Magnetite lifted from a slurry pool by a magnetic drum, 525 mm in radius, has to pass over this lip and slide into a launder. From the drum's axis, the pool stands 374 mm down, the tank's front plate rises to the lip 650 mm out, and the launder is open from 725 to 907 mm out with its front rim 353 mm down; end walls 2,480 mm apart hold the lip's ends. On top it carries a 3 mm edge strip with eight M5 screws at 340 mm pitch, reaching 50 mm from them toward the drum, to stand about 24 mm from the skin with 8 mm of slide either way. Waste must escape below the lip up to 30° past the drum's lowest point; 60 lips are made a year.

The lip does two jobs, so it has two faces. The inner one is rolled to 560 mm inside radius and stands 35 mm off the skin from 38° to 62° past the lowest point. With its 45 mm starting flat it begins near 33°, which leaves the waste its way out.

The crest lies about 150 mm above the pool, so only what the drum lifts gets over. From there a face sloping at 24° runs 358 mm and ends 845 mm out, over the launder and 15 mm below its front rim.

The M5 holes sit 35 mm down the slope from the crest. There the strip slides almost straight toward the axis, so its 8 mm of travel becomes 8 mm of gap.

The sheet is 5 mm stainless 304, since mild steel would be magnetised and hold the concentrate. It is laser cut, rolled, bent at 8 mm inside radius, tapped, welded in and painted.

The model, in OpenSCAD:

```openscad
/*
Discharge lip.

The finished part's origin is on the row of strip screws, on the lip's top face at mid-length:
551 mm out from the drum's axis and 236 mm below it. x points outward, y up and z along the drum.
The points below are worked out from the drum's axis across and from the floor up, then shifted.
*/

$fn = 96;

SHEET = 5;
AXIS_Z = 1175;
DRUM_R = 525;
TANK_Y = 1240;
BEND_R = 8;
LIP_GAP = 35;
CREST = 62;
LIP_START = 38;
PAN_FLAT = 45;
LIP_SLOPE = 24;
LIP_X = 845;
EDGE_SCREW = 35;
EDGE_YS = [-1190 : 340 : 1190];

function polar(r, angle, about = [0, 0]) = about + r * [cos(angle), sin(angle)];

function slope_to(point, slope, x) = [x, point[1] - (x - point[0]) * tan(slope)];

// points along an arc, both ends included
function arc(r, from, to, about, steps = 48) =
    [for (i = [0 : steps]) polar(r, from + (to - from) * i / steps, about)];

// the sheet's middle line: a flat, the arc round the drum, a flat up to the crest, the slope down
DRUM = [0, AXIS_Z];
MID_R = DRUM_R + LIP_GAP + SHEET / 2;
START = polar(-PAN_FLAT, LIP_START, polar(MID_R, LIP_START - 90, DRUM));
CORNER = polar(PAN_FLAT, CREST, polar(MID_R, CREST - 90, DRUM));
END = slope_to(CORNER, LIP_SLOPE, LIP_X);
BEND = polar(
    (BEND_R + SHEET / 2) / cos((CREST + LIP_SLOPE) / 2),
    (CREST - LIP_SLOPE) / 2 - 90,
    CORNER
);  // centre of the bend at the crest
EDGE_AT = polar(EDGE_SCREW, -LIP_SLOPE, polar(SHEET / 2, 90 - LIP_SLOPE, CORNER));  // the strip's screws, on top of the lip

top_r = DRUM_R + LIP_GAP;
under_r = DRUM_R + LIP_GAP + SHEET;
bend_start = 90 + CREST;
bend_end = 90 - LIP_SLOPE;

module lip() {
    linear_extrude(height = 2 * TANK_Y, center = true)
        translate(-EDGE_AT)
            polygon(concat(
                // top side
                [polar(SHEET / 2, LIP_START + 90, START)],
                arc(top_r, LIP_START - 90, CREST - 90, DRUM),
                arc(BEND_R + SHEET, bend_start, bend_end, BEND),
                [polar(SHEET / 2, 90 - LIP_SLOPE, END)],
                // underside
                [polar(-SHEET / 2, 90 - LIP_SLOPE, END)],
                arc(BEND_R, bend_end, bend_start, BEND),
                arc(under_r, CREST - 90, LIP_START - 90, DRUM),
                [polar(-SHEET / 2, LIP_START + 90, START)]
            ));
}

module screws() {
    for (y = EDGE_YS)
        translate([0, 0, y])
            rotate([-90, 0, -LIP_SLOPE])
                cylinder(d = 5, h = 4 * SHEET, center = true);
}

difference() {
    lip();
    screws();
}
```
